In the knee of a walking exoskeleton, this piece joins the joint shaft to the shank tube and sets the ends of the swing, from straight to 100° bent. With the joint axis as datum, the shaft is 19.98 mm thick and drives through a 6 mm cross pin, 36 mm long. Bearings stand 17 mm either side of the middle, with inner rings 27 mm across. The shank tube, 28 mm outside and 24 mm inside, starts 35 mm below the axis and has holes for M6 screws in one wall, 50 and 82 mm below it. A fixed 8 mm stop pin runs parallel to the axis, 21.2 mm above it and 16.7 mm towards the side to which the shank bends. Anything more than 22 mm from the axis swings through a slot 30 mm wide, where fingers may reach. The locked knee carries 107 N m in the walking plane and 86 N m sideways; the drive can push 68 N m against the stop. Twenty a year.

Twenty a year suits milling from 6061-T6 block, from both sides, with the spigot turned. The body is 26 mm thick and so passes the 30 mm slot with 2 mm each side. A 25 mm boss reaches to 0.35 mm from each bearing and can touch only the inner ring.

The stop pin runs in a closed, curved slot 9 mm wide, at 27 mm radius, in a head of 34 mm radius. Both ends of the swing need only that one pin, and a finger can't get between pin and stop. At 68 N m the pin presses with 2.5 kN.

Below, a 23.7 mm spigot goes 60 mm into the tube and is tapped M6 for both screws. At the upper screw hole its section modulus is about 790 mm³, so 107 N m gives 136 MPa, and the side load brings it to about 160. The alloy yields near 240 MPa. The cross pin bears on 8 mm of hub each side.

The part in CadQuery (millimetres):

```python
"""Knee knuckle."""

from math import acos, asin, cos, degrees, dist, radians, sin, sqrt
import cadquery as cq

FLEXION = 100
KNEE_EXTENSION = 0
TUBE_D = 28
LEAD_IN = 0.5
FORK = 50
BEARING_BORE = 20
BEARING_X = 17  # the bearings' inner faces
STOP_D, STOP_R = 8, 27  # one pin stops both ends of the swing
STOP_ANGLE = 180 - FLEXION - degrees(asin((TUBE_D + STOP_D) / 2 / STOP_R))
KNUCKLE_T, KNUCKLE_R, KNUCKLE_FILLET, NECK_Z = 26, 20, 5.5, -35
HEAD_R, HEAD_OVER, SLOT_PLAY = 34, 22, 0.5  # the pin runs in a closed slot, where no finger can follow it; the head goes on so many degrees past the slot
KNUCKLE_BORE = BEARING_BORE + 0.01
BOSS_D, END_PLAY = 25, 0.35  # the boss can touch the inner ring only
SPIGOT_D, SPIGOT_Z, TUBE_SCREW_Z = 23.7, -95, (-50, -82)
DRIVE_PIN_D = 6


def ahead(point, heading, along, left=0):
    h = radians(heading)
    return (point[0] + along * cos(h) - left * sin(h), point[1] + along * sin(h) + left * cos(h))


def knuckle_outline(thickness, extension):
    """Neck, hub and the head round the stop slot, which runs down to the hub in a ramp."""
    half, tip = TUBE_D / 2, 90 + STOP_ANGLE - extension - HEAD_OVER
    roots = [(-half, -sqrt(HEAD_R**2 - half**2)), (half, -sqrt(KNUCKLE_R**2 - half**2))]
    nose, ramp = ahead((0, 0), tip, HEAD_R), ahead((0, 0), tip - degrees(acos(KNUCKLE_R / HEAD_R)), KNUCKLE_R)
    corners = (nose, *roots)
    return (
        cq.Workplane("YZ")
        .moveTo(*nose)
        .threePointArc((-HEAD_R, 0), roots[0])
        .lineTo(-half, NECK_Z)
        .lineTo(half, NECK_Z)
        .lineTo(*roots[1])
        .threePointArc((KNUCKLE_R, 0), ramp)
        .close()
        .extrude(thickness / 2, both=True)
        .edges("|X")
        .filter(lambda e: any(dist((e.Center().y, e.Center().z), corner) < 1e-3 for corner in corners))
        .fillet(KNUCKLE_FILLET)
    )


def stop_slot(extension):
    """Its ends meet the stop pin at full extension and at full flexion."""
    play = degrees(SLOT_PLAY / STOP_R)
    start = 90 + STOP_ANGLE - extension + play
    end = start + extension + FLEXION - 2 * play
    middle, half = (start + end) / 2, STOP_D / 2 + SLOT_PLAY
    inner, outer = STOP_R - half, STOP_R + half
    return (
        cq.Workplane("YZ")
        .moveTo(*ahead((0, 0), start, outer))
        .threePointArc(ahead((0, 0), middle, outer), ahead((0, 0), end, outer))
        .threePointArc(ahead((0, 0), end, STOP_R, half), ahead((0, 0), end, inner))
        .threePointArc(ahead((0, 0), middle, inner), ahead((0, 0), start, inner))
        .threePointArc(ahead((0, 0), start, STOP_R, -half), ahead((0, 0), start, outer))
        .close()
    )


extension = KNEE_EXTENSION

boss = cq.Workplane("YZ").circle(BOSS_D / 2).extrude(BEARING_X - END_PLAY, both=True)
spigot = (
    cq.Workplane("XY", origin=(0, 0, SPIGOT_Z))
    .circle(SPIGOT_D / 2)
    .extrude(NECK_Z - SPIGOT_Z)
    .faces("<Z")
    .edges()
    .chamfer(1)
)
bore = cq.Workplane("YZ").circle(KNUCKLE_BORE / 2).extrude(FORK, both=True)
drive_pin = cq.Workplane("XZ").circle(DRIVE_PIN_D / 2).extrude(FORK, both=True)
tube_screws = (
    cq.Workplane("XZ")
    .pushPoints([(0, z) for z in TUBE_SCREW_Z])
    .circle(6 / 2)
    .extrude(FORK, both=True)
)

result = (
    knuckle_outline(KNUCKLE_T, extension)
    .cut(stop_slot(extension).extrude(KNUCKLE_T, both=True))
    .union(boss)
    .union(spigot)
    .cut(bore)
    .faces("<X or >X")
    .edges(cq.selectors.RadiusNthSelector(0))
    .chamfer(LEAD_IN)
    .cut(drive_pin)
    .cut(tube_screws)
)
```
